A 6 kg battery, 160 mm wide and 100 mm high, lies on a tray in a mobile robot and must not slide out at either end; braking on a ramp pushes it with about 20 N. Measured from the middle of the battery's lower edge, the tray's upright leg lies flush with the battery's end (at the other end 2 mm beyond it, with a foam pad in the gap) and offers two M4 threads 28 mm to each side and 18 mm down, while the battery's handle starts 66 mm up. For a battery change the piece must come off with a hand tool and leave through a gap 96 mm wide; 2,000 are needed a year, for dry indoor use.

A flat stop is enough here, so this is a laser-cut rectangle of 2 mm S235 steel, tumbled so it doesn't cut the technician's hands, and zinc plated.

It is 86 mm wide, which leaves 5 mm each side in the gap. Its 68 mm height reaches from 30 mm below the battery's lower edge to 38 mm above it, well short of the handle. Two 4.5 mm holes, 56 mm apart, take the M4 screws.

The battery pushes the plate away from the tray's leg, so it bends at the screws. With 20 N acting about 38 mm above them, the stress is 20 x 38 / ((86 - 2 x 4.5) x 2² / 6) = 15 MPa. Corners of 6 mm radius help it past the gap. The plate is symmetrical, so one piece serves both ends.

The part in CadQuery (millimetres):

```python
"""Battery end plate, drawn flat with y pointing up. The origin is the plate's middle, 4 mm above the battery's lower edge; the _Z values are heights above the floor."""

import cadquery as cq

SIDES = (1, -1)
CLEARANCE = {3: 3.4, 4: 4.5, 5: 5.5, 6: 6.6}
BASE_T = 5
CASTER_H = 98
BATTERY_Z = CASTER_H + BASE_T + 2
TRAY_T = 2
END_PLATE, END_PLATE_Z, END_SCREW_Z, END_PITCH = (86, 68), BATTERY_Z + 4, BATTERY_Z - 18, 56


def across(pitch, x=0, y=0):
    """Two screws, side by side."""
    return [(x + s * pitch / 2, y) for s in SIDES]


result = (
    cq.Workplane("XY")
    .rect(*END_PLATE)
    .extrude(TRAY_T)
    .edges("|Z")
    .fillet(6)
    .faces(">Z")
    .workplane()
    .pushPoints(across(END_PITCH, 0, END_SCREW_Z - END_PLATE_Z))
    .hole(CLEARANCE[4])
)
```
